- Takes the welding current, 200 A, from a turning spindle to two fixed brushes.
- Datum: the face of a greased gear on the spindle, 148 mm across; distances run away from it.
- Spindle: a 41.96 mm seat from 0 to 3 mm, then a relief, then a thread M40 x 1.5 from 6 to 16 mm.
- A locknut, 58 mm across and 12 mm long, clamps the piece against the gear.
- Brushes: 25 mm across, parallel to the axis, centred 50 mm from it, each pressing with 13 N. Their holders' mouths stand 11 mm from the datum.
- A pinion's teeth come within 70 mm of the axis.
- The fixed plate that carries the pinion's drive stands 10 mm from the datum and begins 50 mm off the axis. Its screw heads reach to 5 mm from the datum and come within 67 mm of the axis.
- Up to 16 rpm. Grease must stay off the brushes' track.
- Yearly need: 80.

The brushes sweep from 37.5 to 62.5 mm off the axis, so the track is a flat ring, 128 mm across, which also passes inside the pinion's teeth and, by 3 mm, the screw heads of its drive's plate. Its face stands 8 mm from the gear and leaves 3 mm to the holders and 2 mm to that plate.

Brass conducts well, gives the brushes a smooth track and turns quickly. Hub and bore are turned first, then the track and the locknut's recess.

The ring is 5 mm thick, and only a hub of 80 mm touches the gear. Outside that hub a 3 mm gap keeps the track off the grease.

In the middle, a 4 mm web with a 42 mm bore is what the locknut clamps. It is thicker than the 3 mm seat, so the nut presses on brass and never on the spindle's step. A recess of 60 mm sinks the nut 4 mm into the ring, which gives it 10 mm of thread. The brushes' drag is tiny, so clamping alone carries it, without a key.

CAD program (CadQuery, mm):

```python
"""Collector. The brushes' track lies on z = 0 and the gear's face, the brief's datum, on z = 8; the brief's distances run down from there.

WHEEL_X and COLLECTOR_X are the places of gear and track along the machine's spindle.
"""

import cadquery as cq

LEAD_IN = 0.5  # chamfer on every outside corner
LOCKNUT_D = 58
WHEEL_X = 72
WHEEL_BORE = 42
COLLECTOR_X, COLLECTOR_OD, COLLECTOR_T = 64, 128, 5  # its track stands clear of the greased wheel
COLLECTOR_HUB_D, COLLECTOR_HUB_T = 80, 4

COLLECTOR_L = WHEEL_X - COLLECTOR_X

collector = (
    cq.Workplane("XY")
    .circle(COLLECTOR_OD / 2)
    .extrude(COLLECTOR_T)
    .edges("%CIRCLE")
    .chamfer(LEAD_IN)
)

# the locknut, pulled tight, clamps its bare hub against the gear
collector = (
    collector.faces(">Z")
    .workplane()
    .circle(COLLECTOR_HUB_D / 2)
    .extrude(COLLECTOR_L - COLLECTOR_T)
    .faces(">Z")
    .edges()
    .chamfer(LEAD_IN)
)

collector = (
    collector.faces(">Z")
    .workplane()
    .hole(WHEEL_BORE)
    .faces("<Z")
    .workplane()
    .hole(LOCKNUT_D + 2, COLLECTOR_L - COLLECTOR_HUB_T)
)

# both ends of the bore, then the mouth of the locknut's recess
collector = collector.edges(cq.selectors.RadiusNthSelector(0)).chamfer(LEAD_IN)
collector = collector.faces("<Z").edges(cq.selectors.RadiusNthSelector(0)).chamfer(LEAD_IN)

result = collector
```
